A measuring machine's bridge glides over its table on air pads. This piece closes the bottom of the slimmer leg and carries that leg's single pad. Datum: the leg's centre line.

- The leg is a hollow profile, 80 x 90 mm outside with 8 mm corner radii. It has four M6 threads, 16 mm deep, at ±29, ±29 mm.
- The leg's end is 29 mm above the table, and the pad with its ball takes up the lowest 17 mm.
- The pad hangs on an M10 x 1 stud on the centre line, set for height and locked by a nut 16 mm across flats inside the leg.
- A 4 mm air hose comes down inside the leg 24 mm behind the centre and leaves at the back.
- Load: 400 N upward through the stud.
- One per machine, 200 a year.

Between the leg's end at 29 mm and the pad's 17 mm there are 12 mm left, and the plate uses all of it. That gives the M10 x 1 stud twelve turns of thread, so it stands firm while its nut is locked. At 400 N the stress is only a few megapascals, and aluminium 6061-T6 plate is ample.

The outline follows the leg, 80 x 90 with 8 mm corners. Four screws enter from below in counterbores 6.5 mm deep, so their 6 mm heads stay inside the plate and out of the pad's space. A 14 mm wide notch, open at the back, starts 18 mm behind the centre. The hose can be laid in sideways with its fittings already on, and the notch still leaves almost 9 mm between it and the corners of the locknut.

Outline, notch and holes are all milled in plain plate, and the part is left bare.

The part in build123d (millimetres):

```python
"""Leg foot. Closes the slender leg; the pad's hose passes the notch at the back."""

import math
from typing import NamedTuple
from build123d import *

X, Y, Z = Vector(1, 0, 0), Vector(0, 1, 0), Vector(0, 0, 1)
WALL = 12
SPANNER_ROOM = 28
BEAM = 90
SLIM_W = 80
PITCH = {2: 0.4, 3: 0.5, 4: 0.7, 5: 0.8, 6: 1, 8: 1.25, 10: 1.5, 16: 2}
CLEARANCE = {3: 3.4, 4: 4.5, 5: 5.5, 6: 6.6, 8: 9}


def frame(at, z=Z, x=None):
    """A place with its own z, and x, along the given ways."""
    return Location(Plane(origin=at, z_dir=z, x_dir=x if x is not None else (X if abs(z.X) < 0.9 else Y)))


def corners(x, y):
    return [(i * x, j * y) for i in (-1, 1) for j in (-1, 1)]


def rect(x0, x1, y0, y1, r=0):
    return [(x0, y0, r), (x1, y0, r), (x1, y1, r), (x0, y1, r)]


def outline(points):
    """A sketch through (u, v) or (u, v, corner radius)."""
    with BuildSketch() as sketch:
        with BuildLine():
            Polyline(*[p[:2] for p in points], close=True)
        make_face()
        for u, v, *radius in points:
            if any(radius):
                fillet(sketch.vertices().sort_by_distance((u, v, 0))[0], radius[0])
    face = sketch.sketch.face()
    return face if face.normal_at().Z > 0 else -face


def prism(plane, points, length, taper=0, mode=Mode.ADD):
    face = plane * outline(points)
    extrude(face if length > 0 else -face, abs(length), taper=taper, mode=mode)


def block(x0, x1, y0, y1, z0, z1, r=0, mode=Mode.ADD):
    prism(Plane.XY.offset(z0), rect(x0, x1, y0, y1, r), z1 - z0, mode=mode)


class Holes(NamedTuple):
    """A pattern of like holes, each entered at its point."""
    d: float
    depth: float
    into: Vector
    points: list
    blind: bool = False
    pitch: float = 0        # tapped
    reamed: bool = False
    seat: tuple = ()        # counterbore or spot face: diameter, depth
    sink: float = 0         # countersink's diameter

    @property
    def drill(self):
        return round(self.d - self.pitch, 2) if self.pitch else round(self.d - 0.2, 1) if self.reamed else self.d

    @property
    def drill_depth(self):
        return self.depth + (3 * self.pitch + self.reamed) * self.blind


def tapped(size, depth, into, points, blind=True, pitch=None, **more):
    return Holes(size, depth, into, points, blind, pitch or PITCH[size], **more)


def clear(size, depth, into, points, **more):
    return Holes(CLEARANCE[size], depth, into, points, **more)


def stud_holes(into, points, spot=True):
    return tapped(10, WALL + 2, into, points, blind=False, pitch=1, seat=(SPANNER_ROOM, 0) if spot else ())


def bore(table):
    """Cuts all hole patterns of a piece."""
    for h in table.values():
        r, core = h.d / 2, h.drill / 2
        if h.seat:
            profile = [(0, -7), (h.seat[0] / 2, -7), (h.seat[0] / 2, h.seat[1]), (r, h.seat[1])]
        else:
            profile = [(0, 0), (h.sink / 2, 0), (r, h.sink / 2 - r)] if h.sink else [(0, 0), (r, 0)]
        profile.append((r, h.depth))
        if h.drill_depth > h.depth:
            profile += [(core, h.depth), (core, h.drill_depth)]
        profile.append((0, h.drill_depth + h.blind * core * math.tan(math.radians(20))))
        cutter = Solid.revolve(Plane.XZ * outline(profile), 360, Axis.Z)
        with Locations(*[frame(p, h.into) for p in h.points]):
            add(cutter, mode=Mode.SUBTRACT)


SLIM_BOLTS = corners(29, 29)
LEG_FOOT_HOLES = dict(stud=stud_holes(-Z, [(0, 0, WALL)], spot=False), screws=clear(6, WALL, Z, [(x, y, 0) for x, y in SLIM_BOLTS], seat=(11, 6.5)))

with BuildPart() as piece:
    block(-SLIM_W / 2, SLIM_W / 2, -BEAM / 2, BEAM / 2, 0, WALL, 8)
    block(-7, 7, 18, BEAM, 0, WALL, 6, Mode.SUBTRACT)
    bore(LEG_FOOT_HOLES)

result = piece.part
```
